- Make the rear lower cover of a robot's pedestal, with its sockets and cooling air; 50 a year.
- Datum: pedestal axis on the bench; x left, y back, z up, in mm.
- Steel side plates: outer faces x = ±88.35, M4 threads at (y, z) = (75, 100) and (112, 30). Base plate: x = ±96, back to y = 150, 12.7 high.
- Adjoining covers: one starts at z = 136.6; the front half's edge runs from (y, z) = (14.5, 136) to (86.1, 0).
- Side panels at x = ±106.5 hide what lies under them. Their rear edges lean 26.5 degrees and reach y = 168 at the bench. Each has a 2.9 mm tapping screw at (140, 10).
- A light's plug on each side plate, at (97, 56), is reached by hand before the panel goes on.
- Panel sockets with M24, M16 and M16 threads at x = -45, 5 and 45, near z = 70; each reaches 19 in from the wall's outer face.
- Converters inside need air from low down; it leaves above through about 700 mm².

The cover is sintered in PA12 and painted. A mould for 50 pieces would cost too much, and its openings face three ways.

The rear wall follows the panels' lean of 26.5 degrees, so the sockets look slightly upward and are easy to reach over a bench. Their holes are 0.3 mm over the thread, and the 3 mm wall is clamped between flange and nut. Thirteen slots of 3 x 26 mm above them let in air through about 1,000 mm², more than the outlets pass.

Each side has a window with sloping ends, from z = 38.5 to 72, through which fingers reach the light's plug. It starts 1.5 mm above the 14 mm boss of the lower M4 screw, and the side panel covers it. The bosses stand on the steel plates, with 3.5 mm under the screw heads. Small bosses near the floor take the panels' tapping screws. The bottom is open and stands 0.5 mm off the bench.

The model, in build123d:

```python
"""Thigh back."""

import math
from bisect import bisect
from dataclasses import dataclass
from functools import cache
from itertools import accumulate
from build123d import *

LEFT, RIGHT = 1, -1
SIDES = {LEFT: "Left", RIGHT: "Right"}
WAIST_Z = 386  # output face of the waist module
SEAM = 0.6  # between covers
WALL = 3  # of covers
CLEARANCE = {1.6: 2, 2: 2.4, 2.5: 2.9, 3: 3.4, 4: 4.5, 5: 5.5}
TAPPING_PILOT = 2.3


@dataclass(frozen=True)
class Module:
    size: int
    flange_d: float
    body_d: float
    bore: float  # free for cables
    screw: float  # mounting thread
    screws: int
    screw_length: float
    plate: float  # thickness of the motor housing's flange
    ring: float  # and of the crossed roller bearing's outer ring
    gear_l: float  # of the reducer, from its race to the end of its bearing boss
    race_z: float  # face of the inner race
    face: float  # face of the output flange
    out_d: float
    out_screws: int
    out_length: float
    clamp: float  # thickness of the next link under the output screws
    journal: float
    bearing_d: float
    rotor_seat: float
    gap_d: float  # bore of the stator
    stack: float
    winding: float
    brake_d: float
    brake_h: float
    rated: float  # N m at the output
    peak: float
    motor_torque: float
    brake_torque: float
    socket: float  # angle of the drive board's outer socket
    lane: float  # and of the nearest gap between two mounting screws

    can_d = property(lambda m: m.body_d - 2 * CAN_WALL)
    mount_circle = property(lambda m: (m.flange_d + m.body_d) / 2)
    out_circle = property(lambda m: m.out_d - 8)
    ring_z = property(lambda m: m.plate + m.ring)
    tube_d = property(lambda m: m.bore + 2)
    tube_bore = property(lambda m: m.bore + 2 * LINER_WALL)
    hub_d = property(lambda m: m.bore + 9)
    boss_d = property(lambda m: m.bearing_d + 3)  # The bosses of both bearings reach in under the motor's end windings.
    front_z = property(lambda m: m.race_z - m.gear_l)  # end of the reducer's boss
    gear_z = property(lambda m: m.front_z + m.winding)  # and its back
    stack_z = property(lambda m: m.front_z - MOTOR_GAP)
    back_z = property(lambda m: m.stack_z - m.stack - MOTOR_GAP)  # end of the carrier's boss
    carrier_z = property(lambda m: m.back_z - m.winding)
    can_end = property(lambda m: m.carrier_z - CARRIER_SPIGOT)
    brake_z = property(lambda m: m.back_z - BEARING_WALL - 0.5)
    brake_end = property(lambda m: m.brake_z - m.brake_h)
    hexagon = property(lambda m: m.journal - 1.8)  # across the flats that drive the brake's disc
    encoder_z = property(lambda m: m.brake_end - ENCODER_GAP)
    board_z = property(lambda m: m.encoder_z - ENCODER_H - ENCODER_GAP - READ_HEAD[2])
    cover_z = property(lambda m: m.board_z - BOARD_T)
    rear = property(lambda m: m.cover_z - BOARD_ROOM - COVER_T)
    board_d = property(lambda m: m.body_d - 0.4)
    board_hole = property(lambda m: m.tube_d + 5)
    post_circle = property(lambda m: m.board_d - POST_W)
    ear_gap = property(lambda m: (m.face - m.rear + 6) / 2)  # half the room between the ears of a fork


CAN_WALL = 2
BEARING_WALL = 5
CARRIER_SPIGOT = 8
MOTOR_GAP = 0.5
ENCODER_H = 2.3
ENCODER_GAP = 0.4
READ_HEAD = (7.2, 8, 1.6)
BOARD_T = 1.2
BOARD_ROOM = 3.2
COVER_T = 1.4
POST_W = 6
LINER_WALL = 0.25
M17 = Module(17, 72, 60, 12, 3, 8, 20, 5, 9.5, 32.5, 15.5, 19.5, 55, 8, 16, 6, 20, 27, 28, 38, 17, 4, 48, 14.5, 51, 70, 0.85, 0.62, 225, 225)
HIP_Y, HIP_Z, HIP_R, HIP_LEAN = -23, 208, 78, (29, 26.5)  # lean of the front and the rear edge
THIGH_X = 106.5
THIGH_INSET = 4
THIGH_TOP = 136
PELVIS_ROWS = ((146, 105, -104, 74, 5), (220, 105, -114, 82, 5), (290, 105, -120, 84, 5), (330, 104.5, -116, 80, 4.5), (362, 102, -104, 72, 4),
               (379.5, 98, -95, 65, 3.6))
LID_HOLE = 76
BUCKLE = ((150, 50, -116), (161, 53, -128), (274, 52, -140), (284, 52, -135), (306, 50, -112))  # z, half width, front of the block
BUCKLE_FLANK = 40  # degrees
RUMP_Y, RUMP_R, RUMP_X = 58, 79, 95
THIGH_LEDGES = ((12, 84), (48, 80))  # height and half width
THIGH_CREST = ((56, 6), (38, 32), (18, 37), (24, 82))  # stands on the upper ledge: half width and height along the thigh
LIGHT_WINDOW = ((80, 38.5), (135, 38.5), (118, 72), (72, 72))
PANEL_SCREWS = ((-82, 240), (-52, 122), (140, 10))
PEDESTAL_SCREWS = {"pelvis front": ((-52, 235), (-50, 175)), "pelvis back": ((18, 228), (40, 165)),
                   "thigh front": ((-10, 100), (32, 30)), "thigh back": ((75, 100), (112, 30)), "waist front": ((-28, 345),), "waist back": ((14, 345),)}
PLATE_T = 6.35
CHEEK_X = 82
DECK_Z = WAIST_Z - M17.face


def polar(r, angle, z=0.0):
    return Vector(r * math.cos(math.radians(angle)), r * math.sin(math.radians(angle)), z)


def rod(d, start, end):
    start, end = Vector(start), Vector(end)
    return Solid.make_cylinder(d / 2, (end - start).length, Plane(start, z_dir=end - start))


def slab(x=(-600, 600), y=(-600, 600), z=(-600, 1200)):
    (x0, x1), (y0, y1), (z0, z1) = sorted(x), sorted(y), sorted(z)
    return Solid.make_box(x1 - x0, y1 - y0, z1 - z0, Plane((x0, y0, z0)))


def outline(points, radius=0.0):
    """A polygon in the xy plane; radius rounds all corners, or each by its own."""
    radii = radius if isinstance(radius, (list, tuple)) else [radius] * len(points)
    corners, stops = [Vector(*p) for p in points], []
    for k, (p, r) in enumerate(zip(corners, radii)):
        u, v = ((q - p).normalized() for q in (corners[k - 1], corners[(k + 1) % len(corners)]))
        half = math.radians(u.get_angle(v)) / 2
        stops.append([p + u * (r / math.tan(half)), p + (u + v).normalized() * (r / math.sin(half) - r), p + v * (r / math.tan(half))] if r else [p])
    edges = []
    for here, there in zip(stops, stops[1:] + stops[:1]):
        edges += [Edge.make_three_point_arc(*here)] if len(here) > 1 else []
        edges += [Edge.make_line(here[-1], there[0])] if (here[-1] - there[0]).length > 1e-6 else []
    return Face(Wire(edges))


def rectangle(w, h, radius=0.0, at=(0, 0)):
    return outline([(at[0] + sx * w / 2, at[1] + sy * h / 2) for sx, sy in ((1, -1), (1, 1), (-1, 1), (-1, -1))], radius)


def both_sides(half):
    """The points of a symmetric outline from those of its right half."""
    return [*half, *((-p[0], p[1]) for p in reversed(half))]


def along_x(face, x0, x1):
    """A prism from an outline in (y, z)."""
    return Solid.extrude(Plane.YZ.offset(x0) * face, (x1 - x0, 0, 0))


def along_z(face, z0, z1):
    return Solid.extrude(Plane.XY.offset(z0) * face, (0, 0, z1 - z0))


def cut(*tools):
    for tool in tools:
        add(tool, mode=Mode.SUBTRACT)


def keep(tool):
    add(tool, mode=Mode.INTERSECT)


UP = Vector(0, 0, 1)


def even(rows, count):
    """Rows at even steps, on curves that pass through the given ones without overshooting."""
    steps = [math.hypot(b[0] - a[0], max(abs(v - u) for u, v in zip(a[1:-1], b[1:-1]))) for a, b in zip(rows, rows[1:])]
    rates = [[(v - u) / h for u, v in zip(a, b)] for a, b, h in zip(rows, rows[1:], steps)]
    slopes = [rates[0], *([2 * p * q / (p + q) if p * q > 0 else 0 for p, q in zip(a, b)] for a, b in zip(rates, rates[1:])), rates[-1]]
    run, out = [0, *accumulate(steps)], []
    for i in range(count):
        s = i * run[-1] / (count - 1)
        k = min(bisect(run, s), len(steps)) - 1
        t, h = (s - run[k]) / steps[k], steps[k]
        out.append([(1 + 2 * t) * (1 - t) ** 2 * a + t * (1 - t) ** 2 * h * p + t * t * (3 - 2 * t) * b + t * t * (t - 1) * h * q
                    for a, b, p, q in zip(rows[k], rows[k + 1], slopes[k], slopes[k + 1])])
    return out


def oval(z, half, front, back, fullness):
    """A superellipse that starts at the back."""
    bend = lambda v: math.copysign(abs(v) ** (2 / fullness), v)
    fine = [Vector(-half * bend(math.sin(t)), (front + back) / 2 + (back - front) / 2 * bend(math.cos(t)), z) for t in (k * math.pi / 400 for k in range(801))]
    run = [0, *accumulate((b - a).length for a, b in zip(fine, fine[1:]))]
    marks = [(bisect(run, s := run[-1] * k / 28) - 1, s) for k in range(28)]
    points = [fine[i] + (fine[i + 1] - fine[i]) * ((s - run[i]) / (run[i + 1] - run[i])) for i, s in marks]
    return Wire([Edge.make_spline(points, periodic=True, parameters=list(range(29)))])


@cache
def skin(rows, wall=0.0, ends=(-1, -1)):
    """A smooth body along z; with wall, the room inside it. ends: how far the room stops short of bottom and top."""
    rows = even(rows, 16)
    if wall:
        near = [(rows[max(k - 1, 0)], rows[min(k + 1, len(rows) - 1)]) for k in range(len(rows))]
        thick = lambda a, b, i: wall * min(math.hypot(1, (b[i] - a[i]) / (b[0] - a[0])), 4)
        low, high = rows[0][0] + ends[0], rows[-1][0] - ends[1]
        rows = [[r[0], r[1] - thick(a, b, 1), r[2] + thick(a, b, 2), r[3] - thick(a, b, 3), r[4]] for r, (a, b) in zip(rows, near)]
        rows = [r for r in rows if r[0] <= high]
        rows[0][0] = low
        rows[-1][0] = high if ends[1] < 0 else rows[-1][0]
    return Solid.make_loft([oval(*r) for r in rows])


def thigh_outline(inset, bottom, corner=0.0):
    """In (y, z): an arch about the hip and two edges that lean back to the floor."""
    r, hip = HIP_R - inset, Vector(HIP_Y, HIP_Z)
    front, rear = hip + polar(r, 180 + HIP_LEAN[0]), hip + polar(r, HIP_LEAN[1])
    feet = [Vector(p.X + (p.Y - bottom) * math.tan(math.radians(lean)), bottom) for p, lean in zip((front, rear), HIP_LEAN)]
    legs = outline([tuple(p)[:2] for p in (front, *feet, rear)], (0, corner, corner, 0)).outer_wire().edges()
    return Face(Wire([*(e for e in legs if e.center().Y < front.Y or e.length > 2.02 * r), Edge.make_three_point_arc(rear, hip + polar(r, 110), front)]))


def buckle(wall=0.0):
    """The block in front of the pelvis."""
    lean = math.tan(math.radians(BUCKLE_FLANK))
    rows = [(z + wall * (k < 2) - wall * (k > 1), half - wall / 2, front + wall * 1.2) for k, (z, half, front) in enumerate(BUCKLE)]
    return Solid.make_loft([outline(both_sides([(half, front), (half + (-90 - front) * lean, -90)]), (5, 0, 0, 5)).outer_wire().moved(Pos(0, 0, z)) for z, half, front in rows], True)


def rump(wall=0.0):
    half = rectangle(2 * (RUMP_X - wall), RUMP_R - wall, (0, 10 - wall, 10 - wall, 0), (0, (RUMP_R - wall) / 2))
    return Solid.revolve(half, 360, Axis.X).moved(Pos(0, RUMP_Y, HIP_Z - 3))


def thigh(wall=0.0):
    return along_x(thigh_outline(THIGH_INSET + wall, 0.5 - wall), wall - THIGH_X, THIGH_X - wall)


def thigh_face(front, z):
    """On the front or the rear of the thigh at that height, z outward."""
    lean = HIP_LEAN[not front]
    out = polar(1, lean + 180 * front)
    touch = Vector(HIP_Y, HIP_Z) + out * (HIP_R - THIGH_INSET)
    return Plane((0, touch.X + (touch.Y - z) * math.tan(math.radians(lean)), z), x_dir=(1, 0, 0), z_dir=(0, out.X, out.Y)).location


INLETS = ((-45, 24), (5, 16), (45, 16))  # x and panel hole of the power, Ethernet and safety sockets
INLET_Z = 70


@cache
def pedestal_shell():
    with BuildPart() as shell:
        add(skin(PELVIS_ROWS))
        add([buckle(), rump(), thigh()])
        for z, half in THIGH_LEDGES:
            add(along_x(outline([(-11, -1), (11, -1), (7, 3), (-5, 3)]), -half, half).moved(thigh_face(True, z)))
        crest = [outline(both_sides([(x - inset, y - inset) for x, y in THIGH_CREST])).outer_wire().moved(Pos(0, 0, h)) for inset, h in ((0, -1), (4, 2.5))]
        add(Solid.make_loft(crest, True).moved(thigh_face(True, THIGH_LEDGES[-1][0])))
        cut(skin(PELVIS_ROWS, WALL, (WALL, -1)) & slab(z=(0, PELVIS_ROWS[-1][0] - WALL)), buckle(WALL), rump(WALL), thigh(WALL), rod(LID_HOLE, UP * DECK_Z, UP * WAIST_Z))
    return shell.part


def shell_bosses(name, outer=THIGH_X - 1):
    """They reach in to the cheeks; below the waist, the hip panels hide their screws."""
    for side in SIDES:
        for y, z in PEDESTAL_SCREWS[name]:
            inner = side * (CHEEK_X + PLATE_T)
            add(rod(14, (inner, y, z), (side * outer, y, z)))
            cut(rod(CLEARANCE[4], (inner, y, z), (side * 120, y, z)), rod(8.5, (inner + side * 3.5, y, z), (side * 120, y, z)))


def panel_bosses(points):
    for side in SIDES:
        for y, z in points:
            add(rod(8, (side * (THIGH_X - 9), y, z), (side * (THIGH_X - 1), y, z)))
            cut(rod(TAPPING_PILOT, (side * (THIGH_X - 10), y, z), (side * 120, y, z)))


def thigh_half(front):
    """Parted along the middle of the thigh."""
    return slab(y=(-300, -SEAM / 2) if front else (SEAM / 2, 300)).moved(Pos(0, HIP_Y, HIP_Z) * Rot(sum(HIP_LEAN) / 2, 0, 0)) & slab(z=(0, THIGH_TOP))


@cache
def make_thigh_back():
    with BuildPart() as part:
        add(pedestal_shell())
        keep(thigh_half(False))
        shell_bosses("thigh back")
        panel_bosses(PANEL_SCREWS[2:])
        cut(along_x(outline(LIGHT_WINDOW, 3), -THIGH_X - 1, THIGH_X + 1))
        cut(*(rod(d + 0.3, (x, 0, -5), (x, 0, 2)).moved(thigh_face(False, INLET_Z)) for x, d in INLETS))
        cut(*(along_z(rectangle(3, 26, 1.4, (x, 0)), -5, 2).moved(thigh_face(False, 113)) for x in range(-60, 61, 10)))
    return part.part


result = make_thigh_back()
```
